- Keeps the heat of an electric grill off its rear hatch, which people can touch.
- It is fixed to the hatch's inner face and goes in and out with it, through an opening 546 mm wide and 756 mm high.
- The hatch has air slots in two fields, low and high. They lie between 50 and 496 mm across the opening, and from 15 to 741 mm up. Air must rise freely from one field to the other through at least 6,000 mm².
- Heater leads come within 19 mm of the hatch's inner face.
- Heaters reach 750 °C, behind 25 mm of fibre blanket.
- 150 a year.

A second skin with moving air behind it shields better than a thicker hatch, so this is a wide, shallow channel. Its panel stands 13 mm off the hatch and is 510 mm wide, which gives 13 × 510 = 6,600 mm² for the rising air. With its own thickness it takes 14.5 mm, and the nearest leads keep about 4.5 mm.

The channel covers all the slots. Along each side a 14 mm flange turns out to lie flat on the hatch for welding. Over the flanges the shield is 538 mm wide and 744 mm tall, so it passes the opening with 4 mm at each side and 6 mm above and below. Top and bottom stay open.

I fold it from 1.52 mm 304, which keeps its strength in this heat. The four bends stiffen both the shield and the flat hatch that it is welded to.

CAD program (build123d, mm):

```python
"""Heat shield. Origin on the floor under the machine's spit, x to the right, y to the rear, z up.
The hatch's inner face is at y = 400, and its opening runs from x = -250 to 296 and from z = 338 to 1094."""

import math
from build123d import *

SKIN = 1.52
FRONT = (0, -1, 0)
GRILL_Y1 = 400
GRILL_HATCH = (-250, 296, 338, 1094)


def at_z(z):
    return Plane.XY.offset(z)


def facet(plane, points):
    return [plane.from_local_coords(p) for p in points]


def strip(plane, path, length):
    """The facets of a section that runs straight out of a plane."""
    return [facet(plane, [(*a, 0), (*b, 0), (*b, length), (*a, length)]) for a, b in zip(path, path[1:])]


def flange(a, b, reach):
    """The facet that hangs on the edge from a to b."""
    return [Vector(a), Vector(b), Vector(b) + Vector(reach), Vector(a) + Vector(reach)]


def bend_radius(t):
    return t if t < 3 else 1.25 * t


def fold(t, metal, *facets):
    """One folded blank. The facets are its sharp-cornered outlines on one face of the sheet, and the metal lies that way from the first.
    Each facet is bent from the first earlier one that it meets; where it meets others, a corner is left open for the weld."""
    facets, r = [[Vector(p) for p in points] for points in facets], bend_radius(t)
    rims = [list(zip(points, points[1:] + points[:1])) for points in facets]
    spins = [sum((a.cross(b) for a, b in rim), Vector()).normalized() for rim in rims]
    faces = [Face(Wire.make_polygon(points)) for points in facets]
    sides, bends = [spins[0] * math.copysign(1, spins[0].dot(Vector(metal)))], []
    for child in range(1, len(facets)):
        for parent in range(child):
            for (a, b), (c, d) in ((p, q) for p in rims[parent] for q in rims[child]):
                along = (b - a).normalized()
                low, high = sorted(((c - a).dot(along), (d - a).dot(along)))
                low, high = max(low, 0), min(high, (b - a).length)
                if high - low < 1 or max((p - a).cross(along).length for p in (c, d)) > 1e-4:
                    continue
                into = (spins[parent].cross(along), spins[child].cross((d - c).normalized()))
                angle, outside, bent = math.acos(-into[0].dot(into[1])), into[1].dot(sides[parent]) > 0, len(sides) == child
                back = (t * outside + r * bent) * math.tan(angle / 2) + 0.15 * (not bent)
                for k, way in zip((parent, child), into):
                    ends = (a + along * (low - 1.5 * t) - way * 0.1, a + along * (high + 1.5 * t) - way * 0.1)
                    faces[k] = (faces[k] - Face(Wire.make_polygon(flange(*ends, way * (back + 0.1))))).faces().sort_by(SortBy.AREA)[-1]
                if bent:
                    hinge = into[1].cross(into[0]).normalized()
                    sides.append(sides[parent].rotate(Axis((0, 0, 0), hinge), math.degrees(angle)))
                    bends.append((parent, child, a, along, into, back, hinge, angle, r + t if outside else -r))
    solids = [Solid.extrude(face, side * t) for face, side in zip(faces, sides)]
    for parent, child, a, along, into, back, hinge, angle, lift in bends:
        spans = [sorted((Vector(v) - a).dot(along) for v in faces[k].vertices() if (Vector(v) - a - way * back).cross(along).length < 1e-4) for k, way in zip((parent, child), into)]
        low = max(s[0] for s in spans) + 0.6 * t * (abs(spans[0][0] - spans[1][0]) > 1e-4)
        high = min(s[-1] for s in spans) - 0.6 * t * (abs(spans[0][-1] - spans[1][-1]) > 1e-4)
        root = a + into[0] * back
        section = Face(Wire.make_polygon(flange(root + along * low, root + along * high, sides[parent] * t)))
        solids.append(Solid.revolve(section, math.degrees(angle), Axis(root + sides[parent] * lift, hinge)))
    add(solids)


x0, x1, y = GRILL_HATCH[0] + 18, GRILL_HATCH[1] - 18, GRILL_Y1
with BuildPart() as part:
    fold(SKIN, FRONT, *strip(at_z(GRILL_HATCH[2] + 6), [(x0 - 14, y), (x0, y), (x0, y - 13), (x1, y - 13), (x1, y), (x1 + 14, y)], GRILL_HATCH[3] - GRILL_HATCH[2] - 12))

result = part.part
```
